This is the only leg of a hopping robot that weighs about 64 mg. The body is a thin arched strip, 15 mm wide, whose tail edge is the other foot. The leg holds up the front and turns a vertical bounce at about 140 Hz into forward travel.

- Datum: the root line across the body's underside, 25.7 mm along the arc from the tail and 4.3 mm from the head edge.
- The root stands 2.37 mm above the floor. The body there slopes down toward the head by 2.4 degrees.
- The underside is smooth PET with a radius of 95.5 mm, hollow side down, free on both sides of the root.
- The foot must touch the floor behind the root, level across the body.
- Standing load with payload, at worst: 4.6 mN.
- It must fold flat under a shoe and recover.
- The body must stay below 80 °C.
- Mass: at most 15 mg.
- Yearly need: 100, for use on dry, smooth floors.

Folding flat under a shoe rules out a rigid strut, so the leg is polyester tape: 0.025 mm of PET with 0.03 mm of silicone adhesive. One laser-cut strip, 10.3 x 15 mm, weighs about 11 mg. Doubled adhesive to adhesive, it makes a blade 0.11 mm thick and as wide as the body, so the foot is level and can't rock.

The blade is 2.8 mm long and leans 57 degrees to the floor. That fills the 2.37 mm height and puts the foot 1.5 mm behind the root.

At the root the plies part into tabs 2 mm long, one ahead and one behind, curved to the body. Their own adhesive bonds them cold. The creases have 0.15 mm inside radius, which strains the PET about 8 per cent. They are set hot in a jig before the leg meets the body.

The foot is a loop of 0.06 mm inside radius with the dry PET outward, so it doesn't stick to the floor.

The model, in CadQuery:

```python
"""Leg. A strip folded adhesive to adhesive into a blade of two plies, whose ends spread as a tab ahead and a tab behind.
The two creases spring against each other, and the bond of the plies and tabs locks the angle. Only dry PET meets the floor."""

from math import asin, cos, degrees, radians, sin, tan
import cadquery as cq

BODY_L = 30  # along the arc, tail to head
BODY_W = 15
ARC = 18
PET_T = 0.025
SILICONE_T = 0.03
TAPE_T = PET_T + SILICONE_T
LEG_BACK = 4.3  # from the head edge to the root
LEG_L = 2.8
LEG_ANGLE = 57  # to the floor, foot to the rear
FOLD_R = 0.15  # inside radius of the two creases at the root: 8% of strain, far past the PET's yield
TAB_GAP = 0.5  # from the root to where each tab lies on the backing
TAB_L = 2  # one ahead of the root and one behind it
FOOT_R = 0.06  # inside radius of the loop at the foot
SPLAY = 10  # degrees by which each ply opens toward that loop
SPLAY_R = 0.5
ARCH_R = BODY_L / radians(ARC)
ROOT = BODY_L - LEG_BACK
SOLE_R = FOOT_R + TAPE_T
ROOT_Z = (LEG_L - SOLE_R) * sin(radians(LEG_ANGLE)) + SOLE_R
TAIL_SLOPE = degrees(asin(ROOT_Z / (2 * ARCH_R * sin(ROOT / ARCH_R / 2))) + ROOT / ARCH_R / 2)
FOLD = LEG_ANGLE - TAIL_SLOPE + degrees(ROOT / ARCH_R)  # degrees between the blade and the body behind it


def ply_run(crease):
    """One ply of the leg, from the tip of the foot to the end of its tab, as bends (degrees, inside radius, flat
    that follows). A positive bend has the adhesive inside; crease is the turn from the blade to the body."""
    crease += degrees(TAB_GAP / ARCH_R)
    crease_back = (FOLD_R + TAPE_T) * tan(radians(crease / 2))
    splay_back = (SPLAY_R + TAPE_T) * tan(radians(SPLAY / 2))
    neck = FOOT_R / tan(radians(SPLAY)) - splay_back
    blade = LEG_L - SOLE_R - FOOT_R / sin(radians(SPLAY)) - splay_back - crease_back
    return [(90 + SPLAY, FOOT_R, neck), (-SPLAY, SPLAY_R, blade), (-crease, FOLD_R, TAB_GAP - crease_back),
            (-degrees(TAB_L / ARCH_R), ARCH_R - TAPE_T, 0)]


FRONT_PLY, REAR_PLY = ply_run(FOLD), ply_run(180 - FOLD)


def step(point, distance, angle):
    return (point[0] + distance * cos(radians(angle)), point[1] + distance * sin(radians(angle)))


def ply_face(run, side, adhesive):
    """The adhesive or the dry face of a ply, as points: the tip and the end of the foot's bend, then the end of each
    flat and the middle and end of the bend after it."""
    point = step((0, TAB_GAP ** 2 / (2 * ARCH_R)), (TAPE_T if adhesive else 0) - LEG_L, FOLD)
    heading = FOLD - 90 * side
    points = [point]
    for angle, radius, flat in run:
        if (angle < 0) == adhesive:  # this face is on the outside of the bend
            radius += TAPE_T
        turn = side * angle
        middle = step(point, 2 * radius * sin(radians(abs(angle) / 4)), heading + turn / 4)
        point = step(point, 2 * radius * sin(radians(abs(angle) / 2)), heading + turn / 2)
        heading += turn
        points += [middle, point]
        if flat:
            point = step(point, flat, heading)
            points.append(point)
    del points[1]  # the foot is one arc through the tip, from ply to ply
    return points


def draw(sketch, points):
    """A closed wire of arcs (middle, end), each followed by a line to the next point."""
    sketch = sketch.moveTo(*points[0])
    for i in range(1, len(points), 3):
        sketch = sketch.threePointArc(points[i], points[i + 1])
        if i + 2 < len(points):
            sketch = sketch.lineTo(*points[i + 2])
    return sketch.close()


front_dry, front_adhesive = ply_face(FRONT_PLY, 1, False), ply_face(FRONT_PLY, 1, True)
rear_dry, rear_adhesive = ply_face(REAR_PLY, -1, False), ply_face(REAR_PLY, -1, True)

# the plies are bonded from the loop at the foot (point 4) to the creases (point 5)
outline = rear_dry[::-1] + front_dry[1:] + front_adhesive[:4:-1] + rear_adhesive[5:]
loop = rear_adhesive[4::-1] + front_adhesive[1:5]

leg = cq.Workplane("XZ", origin=(0, BODY_W / 2, 0))
leg = draw(leg, outline)
leg = draw(leg, loop)
leg = leg.extrude(BODY_W)

result = leg
```
